This part is the tension member of the lock that holds a drone's folding arm open. Measure everything along its axis from the arm's hinge. It joins a 14 mm cross pin at 29 mm to a 10 mm cross pin at 97 mm. I can machine the pins to suit you, with cross holes of 6 mm at most. Nothing may stand out beyond the pins' far sides, at 22 and 102 mm.

A washer, disc springs and a shoe, all with 6.2 mm bores, sit on it from 74 to 83.4 mm and must slide there. Between 42 and 74 mm it lies in an open slot about 10 mm wide. The slot's floor is about 4 mm from the link's axis, with a slit at least 3 mm wide along its middle. With the lever open, the link swings out of the slot.

It pulls 1.4 kN when locked and 1.65 kN as the lever passes centre. The springs change by about 1.75 kN per mm, so the fitter must be able to adjust the pin distance finely with the lock assembled. It lives outdoors, in spray and wash water. We need 4,000 a year.

Fine adjustment decides the shape. One end has an ordinary M6 thread, pitch 1 mm, and the other M6 × 0.75. Turning the link screws it into one pin while it leaves the other, so a full turn changes the distance by only 0.25 mm. A sixth of a turn is 0.04 mm, or about 70 N.

The middle is a hexagon 8 mm across flats, from 39 to 73 mm, for a spanner. It is 9.2 mm over its corners, which passes the 10 mm slot's width. But the corners reach 4.6 mm from the axis and the floor is at about 4 mm, so the link must lie with one corner in the slit and can't turn there. To adjust it, the fitter opens the lever, swings the link out, turns it by sixths of a turn and swings it back. Beyond the hexagon the 6 mm stud stays plain up to 89 mm, so washer, springs and shoe slide on a smooth surface.

I saw it from hexagon bar in 42CrMo4 and turn and thread both studs. Over the M6 thread's stress area, 1,650 N / 20 mm² is about 80 MPa. Zinc flake protects it outdoors, and a locking patch on each stud keeps vibration from turning it. It runs from 23 to 101 mm, so each end stays 1 mm inside its pin.

The model, in FreeCAD:

```python
"""Lock link. Hexagon bar with a coarse M6 stud for the 14 mm pin and a fine one for the 10 mm pin; a turn changes the pins' distance by 0.25, which sets the disc springs to 1.4 kN and the lever to 80 N."""

import math

import FreeCAD as App
import Part
from FreeCAD import Vector

LINK_FLATS = 8
LINK_D = 6
LONG_PIN_X = 29
SHORT_PIN_X = 97
LONG_PIN_D = 14
EAR_FACE = 74

LINK_FROM, LINK_HEX, LINK_TO = LONG_PIN_X - 6, (LONG_PIN_X + LONG_PIN_D / 2 + 3, EAR_FACE - 1), SHORT_PIN_X + 4

r = LINK_D / 2
stud = Part.makeCylinder(r, LINK_TO - LINK_FROM, Vector(0, 0, LINK_FROM))
stud = stud.makeChamfer(0.5, [e for e in stud.Edges if isinstance(e.Curve, Part.Circle)])

corner = LINK_FLATS / 2 / math.cos(math.radians(30))
points = [
    Vector(corner * math.cos(math.radians(60 * i)), corner * math.sin(math.radians(60 * i)), LINK_HEX[0])
    for i in range(6)
]
hexagon = Part.Face(Part.makePolygon(points + points[:1])).extrude(Vector(0, 0, LINK_HEX[1] - LINK_HEX[0]))

link = stud.fuse(hexagon).removeSplitter()

result = link
Part.show(result)
```
